Fixed along the front of a gel light, this bar clamps the two spring bands in which the lid's shafts turn. Datum is the hinge axis at mid-length. The housing's top lies 6 mm below it, with seats 6.6 mm wide rising to 3 mm below. On them lie the bands' flat leaves, 0.8 mm thick and 7 mm wide, from x = ±65.5 inward to ±29. At each outer end a 7 mm long curl, 6 mm across, surrounds the axis and must be free to spread, and its shaft reaches in to x = ±54.1. M3 screws come from below at ±33 and ±49 through the housing and at ±41 through the leaf alone. The lid turns 95° round the bar, in a notch whose wall is 5 mm behind the axis and whose roof is 5.2 mm above; shaft collars start at ±65.6. Each curl can lift with 470 N. Yearly need: 2,000.

With 470 N on each end and little room for walls, the bar is milled from 6061-T6, 131 x 9 x 10.2 mm, and anodised. Its pockets and grooves all open from below, so two set-ups do.

The underside stays 0.3 mm above the housing, so the bar bears on the leaves and clamps them. The top edges are rounded to 4 mm and reach 4.7 mm from the axis, inside the lid's 5 mm.

Each curl has a groove 6.6 mm wide, 0.3 mm clear on both sides, because a pinched curl would jam the shaft. The roof is only 0.12 mm above the curl and backs it when the lid is forced. Beside the groove the walls are 1.2 mm thick, and beside the leaf's pocket 0.85 mm.

The M3 threads are 4.9 mm deep, and their drill stops 1 mm under the top. Bending at the first housing screw is estimated at up to 200 MPa of the 240 at which the alloy yields; this is to be tested.

The model, in build123d:

```python
"""Hinge bar. Covers both bands and clamps their leaves; z = 0 is the hinge's axis."""

from build123d import *

BASE_H = 30
AXIS_Z = 36
BAR_L, BAR_W, BAR_H, BAR_R = 131, 9, 10.5, 4
SHAFT_D = 4.4
BAND_X = BAR_L / 2
LEAF_L = 36.5
LEAF_HOLES = (16.5, 24.5, 32.5)
BAR_POCKET = 7.3
BAR_THREAD = 4.9
BAR_GAP = 0.3
GROOVE_W, GROOVE_L, GROOVE_R = 6.6, 10.5, 2.5  # leaves the curl free to spread
GROOVE_TOP = 3.12  # from the axis; the roof backs the curl when the lid is forced against its stop
SCREW_D = 3
PITCH = 0.5
SIDES = (-1, 1)
BAR_Z = BASE_H + BAR_GAP  # the bar bears on the leaves, clear of the base
BAR_HOLES = [(i * (BAND_X - x), 0) for i in SIDES for x in LEAF_HOLES[::-i]]
DOWN = (Align.CENTER, Align.CENTER, Align.MAX)


def drill_depth(thread):
    return round(thread + 1.5 * PITCH + 0.05, 1)


def tapped_hole(thread):
    """A blind thread with the tap drill's run-out under it."""
    with BuildPart(mode=Mode.PRIVATE) as hole:
        Cylinder(SCREW_D / 2, thread, align=DOWN)
        Cylinder((SCREW_D - PITCH) / 2, drill_depth(thread), align=DOWN)
    return hole.part


def from_below(spots, z):
    return [Pos(x, y, z) * Rot(X=180) for x, y in spots]


def bar_pockets():
    """Room for the two leaves and their seats, open at the bar's ends."""
    with BuildSketch(mode=Mode.PRIVATE) as pockets:
        with Locations(*[(i * (BAND_X - LEAF_L / 2 + 1.5), 0) for i in SIDES]):
            RectangleRounded(LEAF_L + 5, BAR_POCKET, 2.6)
    return pockets.sketch


bottom, top, leaf = BAR_Z - AXIS_Z, BASE_H + BAR_H - AXIS_Z, -SHAFT_D / 2
with BuildPart() as bar:
    with BuildSketch(Plane.XY.offset(bottom)):
        Rectangle(BAR_L, BAR_W)
    extrude(amount=top - bottom)
    fillet(bar.edges().filter_by(Axis.X).group_by(Axis.Z)[-1], BAR_R)
    with BuildSketch(Plane.XY.offset(bottom)):
        add(bar_pockets())
    extrude(amount=leaf - bottom, mode=Mode.SUBTRACT)
    with BuildPart(mode=Mode.PRIVATE) as groove:  # round-roofed groove for a curl
        with BuildSketch(Plane.XY.offset(bottom)):
            SlotCenterToCenter(2 * GROOVE_L, GROOVE_W)
        extrude(amount=GROOVE_TOP - bottom)
        fillet(groove.edges().group_by(Axis.Z)[-1], GROOVE_R)
    with GridLocations(BAR_L, 0, 2, 1):
        add(groove.part, mode=Mode.SUBTRACT)
    with Locations(*from_below(BAR_HOLES, leaf)):
        add(tapped_hole(BAR_THREAD), mode=Mode.SUBTRACT)

result = bar.part
```
